Two toothed belts drive a welding robot's wrist along the flank of its forearm. They need a closed housing against dust, spatter and fingers; twelve a year.

Datum: the flank's machined face, and on it the wrist axis. The face is 102 mm wide with round ends, and runs from 51 mm in front of the axis to 278 mm behind it. M4 threads lie 20, 110 and 192 mm behind the axis, 43 mm to either side. A gasket, 0.8 mm when squeezed, lies between. The screws are M4 x 12 button heads, 7.6 mm across.

On the wrist axis, a pulley 39 mm across reaches 40.5 mm above the face, and its 18 mm hub and shaft reach 46.5 mm. The motors' pulleys and shafts, 160.5 and 226.4 mm behind, reach 41 mm at most. This flank passes close to the work, so keep it slim.

This is a deep, thin shell with screw wells, at twelve a year. Laser-sintered PA12 builds it in one piece without a tool.

I follow the face's outline and set the height at 45.5 mm. With 2.5 mm walls the roof's inside is at 43 mm, and on its gasket it clears the motors' shafts by 2.8 mm. Only the hub on the wrist axis stands higher, so instead of lifting the whole roof I add a low round dome there, with its inside at 49 mm.

The screws lie inside the outline, close to the edge. Short M4 x 12 screws can't span the full height, so each sits in a well open to the side, on a 5 mm floor. That leaves 6.2 mm of thread engaged. A well is 10 mm wide for the 7.6 mm head, and its own 2.5 mm wall keeps the belt room closed.

The roof's edge has a 12 mm chamfer outside and a matching one inside, which slims the corner that comes nearest to the work.

The part in build123d (millimetres):

```python
"""Belt cover. The wrist axis stands at x = 640, y = 0, and +x points to the front; z = 0 is the cover's underside, which lies on the gasket."""

import math
from collections import namedtuple
from build123d import *

FORE_L = 640
SIDE_Y = 90
SIDE_X0 = 362
SIDE_R = 51
SIDE_SCREWS = [(x, z) for x in (448, 530, 620) for z in (-43, 43)]
PULLEY_W = 13
Belt = namedtuple("Belt", "length driver driven centres y")
J6_BELT = Belt(543, 24, 36, 226.4, 124)
Z = Vector(0, 0, 1)
CLEAR = {2.5: 2.9, 3: 3.4, 4: 4.5, 5: 5.5, 6: 6.6, 8: 9, 10: 11, 12: 13.5, 16: 17.5, 20: 22}


def level(z):
    return Pos(0, 0, z)


def corners(w, h):
    return [(x * w / 2, y * h / 2) for x, y in ((1, 1), (-1, 1), (-1, -1), (1, -1))]


def rod(d, z0, z1, at=Location()):
    return Solid.make_cylinder(d / 2, z1 - z0, Plane(at * level(z0)))


def outline(points):
    """A face within corners (x, y), or (x, y, radius) where they are rounded."""
    spots, edges, ends = [Vector(*p[:2]) for p in points], [], []
    for k, p in enumerate(points):
        here = spots[k]
        a, b = (spots[k - 1] - here).normalized(), (spots[(k + 1) % len(spots)] - here).normalized()
        half, r = math.radians(a.get_angle(b)) / 2, p[2] if len(p) > 2 else 0
        ends.append((here + a * (r / math.tan(half)), here + b * (r / math.tan(half))))
        edges.append([Edge.make_three_point_arc(ends[k][0], here + (a + b).normalized() * (r / math.sin(half) - r), ends[k][1])] if r else [])
    return Face(Wire([e for k, arc in enumerate(edges) for e in (*arc, Edge.make_line(ends[k][1], ends[(k + 1) % len(ends)][0]))]))


def prism(points, z0, z1, at=Location()):
    return at * Solid.extrude(level(z0) * outline(points), Z * (z1 - z0))


def oblong(w, h, r=0.0, x=0.0, y=0.0):
    return [(x + u, y + v, r) for u, v in corners(w, h)]


def chamfered(profile):
    """Corners (diameter, z) or (diameter, z, chamfer) of a turned piece, as points (radius, z)."""
    spots, points = [Vector(p[0] / 2, p[1]) for p in profile], []
    for k, p in enumerate(profile):
        sides = (spots[k - 1], spots[(k + 1) % len(spots)])
        points += [spots[k] + (s - spots[k]).normalized() * p[2] for s in sides] if len(p) > 2 else [spots[k]]
    return [(round(p.X, 4), round(p.Y, 4)) for p in points]


def turned(profile):
    return Solid.revolve(Face(Wire.make_polygon([(r, 0, z) for r, z in chamfered(profile)])), 360, Axis.Z)


def remove(*solids):
    add(list(solids), mode=Mode.SUBTRACT)


def plate(points, t):
    with BuildPart() as sheet:
        extrude(outline(points), amount=t, dir=Z)
    return sheet.part


def side_outline(grow=0.0):
    """The flank's machined face, seen along the wrist axis; grow moves its edge outward."""
    r = SIDE_R + grow
    return [(x, z, r - 0.1) for x, z in ((SIDE_X0 - grow, -r), (FORE_L + r, -r), (FORE_L + r, r), (SIDE_X0 - grow, r))]


COVER_T = 5

high, hub = J6_BELT.y + PULLEY_W / 2 + 5 - SIDE_Y, Pos(FORE_L, 0)
wells = [(x, z + math.copysign(6, z)) for x, z in SIDE_SCREWS]
with BuildPart() as cover:
    add(plate(side_outline(), high))
    chamfer(cover.edges().group_by(Axis.Z)[-1], 12)
    add(hub * turned([(0, high - 1), (62, high - 1), (52, high + 6), (0, high + 6)]))
    with BuildPart(mode=Mode.SUBTRACT) as room:
        add(plate(side_outline(-2.5), high - 2.5))
        chamfer(room.edges().group_by(Axis.Z)[-1], 10.6)
        add(rod(48, 0, high + 3.5, hub))
        remove(*[prism(oblong(15, 27, 7, *well), 0, high) for well in wells])
    remove(*[prism(oblong(10, 22, 4.5, *well), COVER_T, high) for well in wells])
    remove(*[rod(CLEAR[4], 0, COVER_T, Pos(*spot)) for spot in SIDE_SCREWS])

result = cover.part
```
